The dust drawer of a robot vacuum cleaner needs a cover that the owner swings open to empty it. Zero is the drawer's rim, its front face and its centreline. The rim is 226 mm wide, flares to 249 mm from 35 mm back, and ends in an arc of 172 mm radius centred 76 mm ahead. A 3 mm foam gasket lies on it. Hinge pins of 2 mm run 3.4 mm ahead and 1 mm up, centred 73 mm to each side, between drawer eyes 8 mm apart. The filter's top is at 7.3 mm and the robot's ceiling at 16.9 mm. The filter's pleats run front to back every 4 mm, with gaps of 2.6 mm between them, one on the centreline. Air leaves forward at 28 to 60 mm left, 3.9 to 13.4 mm up. The drawer's latch hook, 16 mm wide, rises through at 82 to 85 mm back. A drawer wall goes round the latch. Its inner face starts 69 mm back and is 54 mm wide, 58 mm at the rear. The gasket runs along its top too, 3 mm wide from the inner face away from the latch. The rear wall has windows 4.8 mm wide, 25 mm to each side, from 2.6 to 6.6 mm down. Suction is 3,300 Pa. 100,000 a year.

Clear PC lets the owner see the filter, and it is tough enough for snap tongues and for a drop. The lid is a shallow shell with 2.3 mm walls and a roof 2.1 mm thick, its top 0.3 mm under the ceiling.

Over the gasket its edge stops 2 mm above the rim and squeezes the foam by a third. Suction pulls the lid down, which helps the seal. It also lifts the filter, so four ribs reach down to the filter's top. Alone they wouldn't hold it: they run along the pleats, the inner two wholly over gaps, and the outer two catch a pleat by only 0.3 mm. So each rib has a crosspiece at both ends, 1.3 mm thick, 10 mm long from side to side and as deep as the rib, which lands on at least two pleats.

Single hinge eyes 7.6 mm wide fit between the drawer's pairs. At the rear two tongues 4 mm wide snap into the windows. Their 0.85 mm barbs slope at 45 degrees on the holding side, so a finger in the rear notch lifts the lid without a second button.

An inner wall goes round the latch and keeps its opening out of the airflow; the hook passes through a slot in the roof. Slides form the port, hinge holes and barbs.

The part in build123d (millimetres):

```python
"""Bin lid. Zero is on the floor under the robot's centre; x runs to the left, y to the rear.
The drawer, here called the bin, has its rim at z = 55.6 and its front face at y = 76."""

import math
from build123d import *

DRAFT = 0.6
REAR_R = 172
PIN_D = 2
OUTLET = (28, 59.5, 60, 69)
BAY_Y = 76
BAY_X = 113
FLARE = ((110, 108.6), 35)
BIN_WALL = 2.3
BIN_RIM = 55.6
LID_RIM = 57.6
LID_TOP = 72.2
HINGE_X = 73
HINGE = 72.6, (BIN_RIM + LID_RIM) / 2
CATCH_X = 25
CATCH_W = 4
CATCH_R = 169.5
CATCH_ROOT = 62.5
CATCH_Z = 53
BARB, BARB_SLOPE = 0.85, 45  # height of the barbs on the lid's two tongues, and slope of the face that holds
LATCH_POCKET = (29, 144)
HOOK_Y = 161


def tan(angle):
    return math.tan(math.radians(angle))


def polar(r, angle, about=(0, 0)):
    return about[0] + r * math.cos(math.radians(angle)), about[1] + r * math.sin(math.radians(angle))


def pair(*points):
    """Each point, and its twin on the right."""
    return [(side * x, y) for x, y in points for side in (1, -1)]


ALONG_X = Plane.YZ  # sketch in y and z, heights along x
ALONG_Y = Plane(origin=(0, 0, 0), x_dir=(1, 0, 0), z_dir=(0, -1, 0))  # sketch in x and z, heights toward the front


def rect(x0, y0, x1, y1, r=0, grow=0):
    with BuildSketch() as sketch:
        with Locations(((x0 + x1) / 2, (y0 + y1) / 2)):
            size = abs(x1 - x0) + 2 * grow, abs(y1 - y0) + 2 * grow
            RectangleRounded(*size, r) if r else Rectangle(*size)
    return sketch.sketch


def rects(points, w, h, r=0):
    with BuildSketch() as sketch:
        with Locations(*points):
            RectangleRounded(w, h, r) if r else Rectangle(w, h)
    return sketch.sketch


def discs(d, *points):
    with BuildSketch() as sketch:
        with Locations(*(points or [(0, 0)])):
            Circle(d / 2)
    return sketch.sketch


def outline(*points):
    """A closed outline through points; a pair of points is an arc through the first to the second."""
    edges, last = [], points[0]
    for point in (*points[1:], points[0]):
        if isinstance(point[0], tuple):
            edges.append(Edge.make_three_point_arc(last, *point))
            last = point[1]
        elif math.dist(last, point) > 1e-6:
            edges.append(Edge.make_line(last, point))
            last = point
    with BuildSketch() as sketch:
        add(Face(Wire(edges)))
    return sketch.sketch


def wrap(*circles):
    """The outline of a band drawn anticlockwise round circles (x, y, r); r = 0 is a corner."""
    runs = []
    for a, b in zip(circles, (*circles[1:], circles[0])):
        out = math.degrees(math.atan2(b[1] - a[1], b[0] - a[0]) - math.acos((a[2] - b[2]) / math.dist(a[:2], b[:2])))
        runs.append((a, b, out))
    points = [polar(circles[0][2], runs[0][2], circles[0])]
    for (_, b, out), (_, _, on) in zip(runs, (*runs[1:], runs[0])):
        points.append(polar(b[2], out, b))
        if b[2]:
            points.append((polar(b[2], out + (on - out) % 360 / 2, b), polar(b[2], on, b)))
    return outline(*points)


def prism(sketch, z0, z1, lean=DRAFT, on=Plane.XY):
    """The sketch, true to size at z0, drawn to z1 and narrowing by the draft angle on the way."""
    way = (0, 0, math.copysign(1, z1 - z0))
    with BuildPart() as tool:
        extrude(Pos(0, 0, z0) * sketch, amount=abs(z1 - z0), dir=way)
    solids = tool.solids()
    if lean:
        solids = [s.draft([f for f in s.faces() if abs(f.normal_at().Z) < 0.5], Plane((0, 0, z0), z_dir=way), lean) for s in solids]
    return Part([on.location * s for s in solids])


def spun(profile, at=(0, 0), arc=360, start=0):
    """A profile (radius, height) turned about the upright through at."""
    with BuildPart() as tool:
        revolve(Plane.XZ * profile, Axis.Z, arc)
    return Pos(*at) * Rot(0, 0, start) * tool.part


def pad(sketch, z0, z1, lean=DRAFT, on=Plane.XY):
    add(prism(sketch, z0, z1, lean, on))


def pocket(sketch, z0, z1, lean=DRAFT, on=Plane.XY):
    cut(prism(sketch, z0, z1, lean, on))


def cut(*tools):
    add(list(tools), mode=Mode.SUBTRACT)


def bay_plan(half, gap=0):
    """The bin's bay, so wide to each side; gap moves its front and its flared corners back."""
    (x, y), angle = FLARE
    flare = lambda at: (at, y + (at - x) * tan(angle) + gap / math.cos(math.radians(angle)))
    side = [(half, BAY_Y + gap), flare(half), flare(140), (140, 200)]
    return outline(*side, *[(-a, b) for a, b in side[::-1]])


BIN_GAP = 0.25


def bin_plan(inset=0):
    return bay_plan(BAY_X - inset, BIN_GAP + inset - 0.25) & discs(2 * (REAR_R - inset))


def latch_pocket(grow):
    half, y = LATCH_POCKET
    return wrap((half - 5, y + 4, 4 + grow), (half + 3 + grow, 180, 0), (-half - 3 - grow, 180, 0), (5 - half, y + 4, 4 + grow))


def latch_wall():
    return latch_pocket(BIN_WALL - 1.2) - latch_pocket(-1.2)


def catch_windows(z0, z1, grow=0):
    """Openings in the rear wall, behind the lid's tongues."""
    return [prism(rect(x - CATCH_W / 2 - 0.4, z0, x + CATCH_W / 2 + 0.4, z1, grow=grow), -164, -175, -DRAFT, ALONG_Y) for x in (CATCH_X, -CATCH_X)]


def knuckle(spans, rim, z):
    """Hinge eyes on the front wall, with gussets that run from its rim up or down to z."""
    (y, axis), wall = HINGE, BAY_Y + 1
    ring = [(y, axis, 2.9), (wall, z, 0), (wall, rim, 0)]
    section = wrap(*(ring if z < axis else ring[::-1])) - rect(BAY_Y - 0.25, rim, 80, 2 * axis - z)
    return [prism(section, side * (HINGE_X + a), side * (HINGE_X + b), 0, ALONG_X) for a, b in spans for side in (1, -1)]


def hinge_bores(d):
    return [prism(discs(d, HINGE), side * (HINGE_X - 8), side * (HINGE_X + 8), 0, ALONG_X) for side in (1, -1)]


def port(sizes):
    return prism(rect(*sizes, 1), -BAY_Y + 2, -BAY_Y - 3.2, 0, ALONG_Y)


FILTERS = [0.3, 2, 5]  # mesh, sponge and HEPA filter
FRAME_TOP = BIN_RIM
LID_PORT = OUTLET[0], OUTLET[1] + 0.2, OUTLET[2], OUTLET[3] - 0.2


def finger_notch(grow=0, y1=180):
    return prism(rect(-15.6, 164, 15.6, y1, grow=grow), BIN_RIM - 1, LID_TOP - 4 + grow, 3)


low, under, r = LID_RIM, LID_TOP - 2.1, CATCH_R
with BuildPart() as part:
    pad(bin_plan(), low, LID_TOP, 0.5)
    pocket(bin_plan(BIN_WALL), low, under, 0.5)
    add(prism(latch_wall() & bin_plan(1), low, under + 0.5, -0.5))  # keeps the latch out of the air's way
    add([*knuckle([(-3.8, 3.8)], low, low + 7), prism(rects(pair((20, 110), (75, 110)), 1.3, 44), under + 0.5, FRAME_TOP + sum(FILTERS), 0.5)])
    # Crosspieces at both ends of the ribs, which run along the filter's pleats; each lands on at least two
    add(prism(rects(pair((20, 88), (20, 132), (75, 88), (75, 132)), 10, 1.3), under + 0.5, FRAME_TOP + sum(FILTERS), 0.5))
    # Behind the latch the wall lands on the bin, and is open for a finger; the roof guides the hook
    pad((bin_plan() - bin_plan(BIN_WALL)) & rect(-CATCH_X, 160, CATCH_X, 180), low, BIN_RIM + 0.05, 0)
    cut(port(LID_PORT), *hinge_bores(PIN_D + 0.2), prism(rect(-9, HOOK_Y - 3.35, 9, HOOK_Y + 2.4), under - 1, LID_TOP, 0), finger_notch(), *catch_windows(CATCH_Z, CATCH_ROOT))
    # The barbs slope both ways, so that a finger in the notch lifts the lid
    tip, crest = CATCH_Z - 3.5, CATCH_Z + 0.1 - BARB * tan(BARB_SLOPE)
    tongue = outline((r - 1.4, tip), (r - 0.4, tip), (r + BARB, crest - 0.55), (r + BARB, crest), (r, CATCH_Z + 0.1), (r, CATCH_ROOT), (r + 1, CATCH_ROOT), (r + 1, under + 0.5), (r - 1.7, under + 0.5))
    add(spun(tongue, arc=40, start=70) & prism(rects(pair((CATCH_X, r)), CATCH_W, 20), tip, LID_TOP, -0.5))

result = part.part
```
